- Backbone and propeller guard of a 28 g indoor quadcopter. Datum: floor, under the centre of the motor square.
- Four motors on a 46 mm square, faces at height 2.2. Each has a 2.9 mm nose, three M1.4 threads on a 6.6 mm circle, and a shaft end 1.45 mm below its face.
- Propellers: 31 mm, tips at heights 13 to 14.3.
- Board: four grommets, 2.55 mm bore, 18.1 mm from the centre on both axes, standing at height 11.4.
- Canopy feet over them at height 16.7, with sockets 2.65 mm wide and 0.7 deep, held by 1.4 mm screws.
- Cell: 10.6 x 6.6 mm, slid in lengthwise with its underside at 1.3. An 11 x 7 x 3 mm foam pad presses it down, squeezed by 1.15.
- Loads: 0.35 N thrust per motor, 70 N down when a propeller is pushed on, falls of 1.5 m at -10 °C.
- 20,000 a year.

Falls in the cold call for a tough, light plastic, so the frame is PP in an impact copolymer grade. At 20,000 a year it is one injection moulding, shaped for a straight pull without slides.

- **Ducts:** a 32.8 mm bore leaves 0.9 mm round the propeller. The 0.9 mm wall flares to a 35.8 mm lip.
- **Struts:** three per duct, 1.6 mm wide and 1.85 at the top for draft. Their feet reach the floor, so the 70 N push goes into the table.
- **Motor pads:** a 1 mm floor with a 3 mm hole for the nose. A rim round it sinks the screw heads.
- **Posts:** 2.65 mm at the foot, slightly tapered, with a pilot hole. They pass through the grommets to height 17.4 and carry the canopy directly.
- **Cradle:** two straps under the cell and a yoke whose roof lies at 9.75, which gives the foam its squeeze. Lips before and behind the foam take the cell's drag. The mould's core reaches the yoke through the window between the straps.

CAD program (build123d, mm):

```python
"""Frame."""

import functools
import math
from build123d import *

UP = (Align.CENTER, Align.CENTER, Align.MIN)
MOTOR_XY = 23
CORNERS = {"rear left": (1, 1, 0), "rear right": (-1, 1, 90), "front right": (-1, -1, 180), "front left": (1, -1, 270)}
OUTWARD = 45  # a corner's first strut and first motor screw lie on its diagonal
POST_R = 18.1  # the 25.5 mm whoop board pattern, turned 45 degrees
HOOP_BORE_R, HOOP_WALL, HOOP_LIP_R, HOOP_MOUTH_R = 16.4, 0.9, 17.9, 17.2
HOOP_BOTTOM, HOOP_THROAT, HOOP_LIP_Z, HOOP_TOP = 12.9, 14.4, 15.5, 16.2
STRUT_W, STRUT_RIB_W, STRUT_RIB_FROM = 1.6, 1.85, 7  # it widens toward the hoop, for draft
STRUT_TOPSIDE = [(HOOP_BORE_R + 0.1, HOOP_BOTTOM + 0.9), (HOOP_BORE_R - 0.3, 11.6), (6.2, 2.5), (5.2, 2.1)]  # radius, height
STRUT_UNDERSIDE = [(5.2, 0), (6.2, 0), (7.2, 1.4), (17.6, 11), (HOOP_LIP_R - 0.05, HOOP_LIP_Z + 0.1), (HOOP_BORE_R + 0.6, HOOP_LIP_Z + 0.1)]
PAD_R, PAD_RIM, PAD_BOTTOM, PAD_TOP, PAD_FLOOR, PAD_HOLE = 5.8, 0.7, 0.3, 2.2, 1, 3
BRIDGE_T, BRIDGE_HALF, BRIDGE_DRAFT = 0.8, 5.9, 0.12
OUTER_BRIDGE = (24.5, 25.7)  # distance from the centre at the middle and at the ends
INNER_BRIDGE = (21.4, 20.5)
INNER_BRIDGE_SIDE = [(0, 10.2), (3.4, 10.2), (5.1, HOOP_BOTTOM), (6.2, HOOP_BOTTOM), (6.2, HOOP_LIP_Z + 0.1), (4.9, HOOP_LIP_Z + 0.1), (1.6, 13.8), (0, 13.8)]
TIE_W, TIE_T = 1.5, 0.8
SHELF_BOTTOM, SHELF_TOP, SHELF_R, SHELF_HALF = 10.2, 11.4, 2, 2.7
POST_D, FOOT_BOTTOM, POST_PILOT = 2.65, 16.7, 0.7  # the post runs through the grommet and into the canopy's foot
POST_TOP = FOOT_BOTTOM + POST_PILOT
PILOT_D, CLEAR_D = 1.05, 1.5  # holes for 1.4 mm screws
LEAD_IN = 0.3
SHUT_OFF = 3  # degrees off the pull, where a mould's halves shut on each other
CRADLE_BOTTOM, CRADLE_TOP = 0.5, 1.3
CRADLE_OUTLINE = [(0, 7.6), (5.8, 5.3), (7.2, 5.3), (7.2, 0)]
CRADLE_WINDOW, CRADLE_WINDOW_R = [(0, 6.1), (5.9, 3.6), (5.9, 0)], 0.5
YOKE_T, YOKE_LEAN = 0.9, 0.1  # the yoke over the cell is as wide as the window, for a cell of up to 11.5 x 7
YOKE_MOUTH, YOKE_MOUTH_TOP = [(5.9, 3), (6.7, 3), (7.15, 4.1), (7.15, 4.7), (6.55, 4.7), (5.9, 3.6)], 5.5  # a 30 degree flare on each side leads the cell in
CELL_SEAT_TOE, CELL_SEAT_H, CELL_SEAT_RAMP = 4.95, 0.55, 1  # wedges on the straps centre the cell
CELL_PAD = (11, 7, 3)
CELL_PAD_SQUEEZE = 1.15
PAD_LIP = (6, 0.7, 1.25)  # a lip before and behind the foam takes the cell's drag off its adhesive
LEG_FOOT, LEG_HEADING, LEG_W = (6.6, 4.3), 61.5, (1.15, 1.6)  # wide at the floor and at the hoop
LEG_TOPSIDE = [(6.8, HOOP_LIP_Z + 0.1), (6.6, HOOP_BOTTOM), (3.6, 5.9), (1.5, 2.4), (0, CRADLE_TOP - 0.1)]  # along the heading, height
LEG_UNDERSIDE = [(0, CRADLE_BOTTOM + 0.1), (1.7, CRADLE_BOTTOM + 0.1), (4.8, 5.2), (8, HOOP_BOTTOM + 0.1), (8, HOOP_LIP_Z + 0.1)]
BRACE = [(13.8, 0), (8.85, 7.7), (8.05, 7.1), (12, 0)]
BRACE_BOTTOM, BRACE_TOP = 4.5, 5.35
MOTOR_PCD = 6.6
CELL_H = 6.6


def polar(r, angle):
    return r * math.cos(math.radians(angle)), r * math.sin(math.radians(angle))


def shut_off(height):
    """How far a shut-off leans over this height."""
    return height * math.tan(math.radians(SHUT_OFF))


def both_sides(half):
    """An outline from its +x half."""
    return [*half, *((-x, y) for x, y in reversed(half) if x)]


def all_round(quarter):
    """An outline from its quarter, given from the +y axis to the +x axis."""
    return both_sides([*quarter, *((x, -y) for x, y in reversed(quarter) if y)])


def outline(points):
    return Face(Wire.make_polygon(points))


def across(points, width, plane=Plane.XZ):
    """A side profile, extruded to both sides of its plane."""
    return extrude(plane * outline(points), width / 2, both=True, mode=Mode.PRIVATE)


def upright(face, bottom, top):
    """A plan, extruded between two heights."""
    return extrude(Pos(0, 0, bottom) * face, top - bottom, dir=(0, 0, 1), mode=Mode.PRIVATE)


def left_and_right(shape):
    return [shape, shape.mirror(Plane.YZ)]


def four_ways(shape):
    return [s for half in left_and_right(shape) for s in (half, half.mirror(Plane.XZ))]


def corner(name, z=0):
    sx, sy, turn = CORNERS[name]
    return Location((sx * MOTOR_XY, sy * MOTOR_XY, z), (0, 0, turn + OUTWARD))


LEG_PLANE = Plane((*LEG_FOOT, 0), x_dir=(*polar(1, LEG_HEADING), 0), z_dir=(*polar(1, LEG_HEADING - 90), 0))
CELL_PAD_SEAT = CRADLE_TOP + CELL_H + CELL_PAD[2] - CELL_PAD_SQUEEZE


def duct():
    """One hoop with its three struts and motor pad."""
    wall_r = HOOP_BORE_R + HOOP_WALL
    taper = across(both_sides([(STRUT_W / 2, -1), (STRUT_W / 2, STRUT_RIB_FROM), (STRUT_RIB_W / 2, HOOP_TOP)]), 4 * HOOP_LIP_R, Plane.YZ)
    strut = across(STRUT_TOPSIDE + STRUT_UNDERSIDE, 2 * STRUT_W) & taper
    with BuildPart() as part:
        with BuildSketch(Plane.XZ):
            with BuildLine():
                Polyline((HOOP_BORE_R, HOOP_THROAT), (HOOP_BORE_R, HOOP_BOTTOM), (wall_r, HOOP_BOTTOM), (wall_r, HOOP_LIP_Z - 0.3),
                         (HOOP_LIP_R, HOOP_LIP_Z), (HOOP_LIP_R, HOOP_TOP), (HOOP_MOUTH_R, HOOP_TOP))
                TangentArc((HOOP_BORE_R, HOOP_THROAT), (HOOP_MOUTH_R, HOOP_TOP), tangent=(0, 1))
            make_face()
        revolve(axis=Axis.Z)
        with BuildSketch(Plane.XY.offset(PAD_BOTTOM)):
            RegularPolygon(PAD_R, 6)
        extrude(amount=PAD_TOP - PAD_BOTTOM)
        with PolarLocations(0, 3):
            add(strut)
        with BuildSketch(Plane.XY.offset(PAD_TOP - PAD_FLOOR)):
            RegularPolygon(PAD_R - PAD_RIM / math.cos(math.radians(30)), 6)
        extrude(amount=-PAD_TOP, mode=Mode.SUBTRACT)
        Cylinder(PAD_HOLE / 2, PAD_TOP, align=UP, mode=Mode.SUBTRACT)
        with PolarLocations(MOTOR_PCD / 2, 3):
            Cylinder(CLEAR_D / 2, PAD_TOP, align=UP, mode=Mode.SUBTRACT)
    return part.part


def bridge_plan(middle, ends, draft=0.0):
    with BuildSketch(mode=Mode.PRIVATE) as plan:
        with BuildLine():
            near, far = (ThreePointArc((ends + t, -BRIDGE_HALF), (middle + t, 0), (ends + t, BRIDGE_HALF)) for t in (-BRIDGE_T / 2 - draft, BRIDGE_T / 2))
            Line(near @ 0, far @ 0)
            Line(near @ 1, far @ 1)
        make_face()
    return plan.sketch


def bridge():
    """What joins two hoops on the +x side: two arcs, their tie, and the shelf with a board post."""
    with BuildPart() as part:
        loft([Pos(0, 0, SHELF_BOTTOM) * bridge_plan(*INNER_BRIDGE, BRIDGE_DRAFT), Pos(0, 0, HOOP_TOP) * bridge_plan(*INNER_BRIDGE)])
        add(across(both_sides(INNER_BRIDGE_SIDE), 4 * MOTOR_XY, Plane.YZ), mode=Mode.INTERSECT)
        add(upright(bridge_plan(*OUTER_BRIDGE), HOOP_BOTTOM, HOOP_TOP - 0.1))
        with Locations(((INNER_BRIDGE[0] + OUTER_BRIDGE[0]) / 2, 0, HOOP_BOTTOM)):
            Box(OUTER_BRIDGE[0] - INNER_BRIDGE[0], TIE_W, TIE_T, align=UP)
        with BuildSketch(Plane.XY.offset(SHELF_BOTTOM)):
            with Locations((POST_R, 0)):
                Circle(SHELF_R)
            Polygon((POST_R - 0.5, -SHELF_R + 0.1), (INNER_BRIDGE[0] - 0.2, -SHELF_HALF), (INNER_BRIDGE[0] - 0.2, SHELF_HALF), (POST_R - 0.5, SHELF_R - 0.1), align=None)
        extrude(amount=SHELF_TOP - SHELF_BOTTOM)
        with Locations((POST_R, 0, SHELF_TOP)):
            Cone(POST_D / 2, POST_D / 2 - 0.07, POST_TOP - SHELF_TOP, align=UP)
        chamfer(part.edges().group_by(Axis.Z)[-1], LEAD_IN)
        with Locations((POST_R, 0, SHELF_BOTTOM)):
            Cone(PILOT_D / 2 - 0.05, PILOT_D / 2 + 0.02, POST_TOP - SHELF_BOTTOM, align=UP, mode=Mode.SUBTRACT)
    return part.part


def yoke_block(wall, top):
    side, half = CRADLE_WINDOW[1][0] + wall, CRADLE_WINDOW[1][1]
    section = across(both_sides([(side, CRADLE_TOP), (side - YOKE_LEAN, top)]), 10)
    return section & across(both_sides([(half, CRADLE_TOP), (half - shut_off(top - CRADLE_TOP), top)]), 20, Plane.YZ)


def yoke():
    """Two walls with a flared mouth, and a roof that holds the foam pad between two lips."""
    width, lip, depth = PAD_LIP
    end, low = CELL_PAD[1] / 2 + lip, CELL_PAD_SEAT - depth
    with BuildPart() as part:
        add(yoke_block(YOKE_T, CELL_PAD_SEAT + YOKE_T))
        add(across(both_sides([(end - lip, CELL_PAD_SEAT), (end - lip, low), (end - LEAD_IN, low), (end, low + LEAD_IN), (end, CELL_PAD_SEAT + YOKE_T)]), width, Plane.YZ))
        add(left_and_right(extrude(Pos(0, 0, CRADLE_TOP) * outline(YOKE_MOUTH), YOKE_MOUTH_TOP - CRADLE_TOP, taper=0.6, mode=Mode.PRIVATE)))
        add(yoke_block(0, CELL_PAD_SEAT), mode=Mode.SUBTRACT)
    return part.part


def cell_seats():
    """A wedge along each side of the cell, with a ramp at each end."""
    side, end, top = CRADLE_WINDOW[1][0], CRADLE_OUTLINE[1][1] - 0.1, CRADLE_TOP + CELL_SEAT_H
    wedge = across([(CELL_SEAT_TOE, CRADLE_TOP), (side + 0.4, CRADLE_TOP), (side + 0.4, top), (side, top)], 2 * end)
    return left_and_right(wedge & across(both_sides([(end, CRADLE_TOP), (end - CELL_SEAT_RAMP, top)]), 20, Plane.YZ))


def cradle_window():
    window = outline(all_round(CRADLE_WINDOW)[::-1])
    return window.fillet_2d(CRADLE_WINDOW_R, window.vertices().filter_by(lambda v: abs(v.X) < 1))


def cradle():
    """Two chevron straps under the cell and a yoke over it, four legs up to the hoops, and a brace on each side."""
    with BuildPart() as part:
        with BuildSketch(Plane.XY.offset(CRADLE_BOTTOM)):
            add(outline(all_round(CRADLE_OUTLINE)[::-1]))
        extrude(amount=CRADLE_TOP - CRADLE_BOTTOM)
        add(cell_seats())
        add(upright(cradle_window(), 0, BRACE_TOP), mode=Mode.SUBTRACT)
        add(yoke())
        taper = across(both_sides([(LEG_W[0] / 2, 0), (LEG_W[1] / 2, HOOP_TOP)]), 30, Plane(LEG_PLANE.origin, x_dir=LEG_PLANE.z_dir, z_dir=-LEG_PLANE.x_dir))
        add(four_ways(across(LEG_TOPSIDE + LEG_UNDERSIDE, 2 * LEG_W[1], LEG_PLANE) & taper))
        add(four_ways(upright(outline(BRACE), BRACE_BOTTOM, BRACE_TOP)))
    return part.part


@functools.cache
def make_frame():
    with BuildPart() as frame:
        with Locations(*map(corner, CORNERS)):
            add(duct())
        with PolarLocations(0, 4):
            add(bridge())
        add(cradle())
    return frame.part


result = make_frame()
```
